- One of two fore-and-aft members that carry the deck of a 200 kg warehouse cart.
- Datum: cart's middle, y ahead, z from the floor. The member's centre line is at x = 255 mm.
- The deck plate rests on it at z = 343.
- Four cross members, 25 mm square, butt against its inner side at y = ±275 and ±145, tops level with the deck's underside.
- It is held up at y = −145 by a 25 mm square post, and at y = 275 by the cross member there.
- Worst load: 981 N midway between those supports.
- The cover is lifted off past its outer side; lugs inside the cover come in to x = 269.5.
- Dry indoor use. 400 a year.

The supports are 420 mm apart, so 981 N in the middle bends the rail with 981 × 420 / 4 = 103 Nm. A 25 × 25 × 2 square tube has a section modulus of about 1,250 mm³, which gives 82 MPa, about a third of S235's yield. It sags about 0.5 mm.

The 25 mm size matches the cross members, so tops and undersides lie flush and the welds are plain butts and fillets. The outer face comes to x = 267.5, which leaves 2 mm for the cover's lugs.

Cut to 575 mm, the rail ends flush with the outer faces of the end cross members. Both cuts are square and there are no holes: the ends stay open during welding, so the tube needs no vent. A saw stop is all the tooling it takes.

CAD program (FreeCAD, mm):

```python
"""Frame rail, drawn upright about its own middle: z runs along the tube. On the cart it lies along y, with that middle at (255, 0, 330.5)."""

import FreeCAD as App
import Part
from FreeCAD import Vector

CASTER_Y = 275
TUBE = 25
TUBE_WALL = 2
TUBE_INNER_R = 0.5
VENT_D = 4
length = 2 * CASTER_Y + TUBE
wall = TUBE_WALL
vent = False


def rounded_bar(size, radius):
    bar = Part.makeBox(size, size, length, Vector(-size / 2, -size / 2, -length / 2))
    corners = [e for e in bar.Edges if e.BoundBox.ZLength > length / 2]
    return bar.makeFillet(radius, corners)


tube = rounded_bar(TUBE, TUBE_INNER_R + wall)
tube = tube.cut(rounded_bar(TUBE - 2 * wall, TUBE_INNER_R))
if vent:  # only for a tube that welding shuts at both ends; this rail's stay open
    tube = tube.cut(Part.makeCylinder(VENT_D / 2, TUBE / 2, Vector(0, -TUBE / 2, 0), Vector(0, 1, 0)))

result = tube
Part.show(result)
```
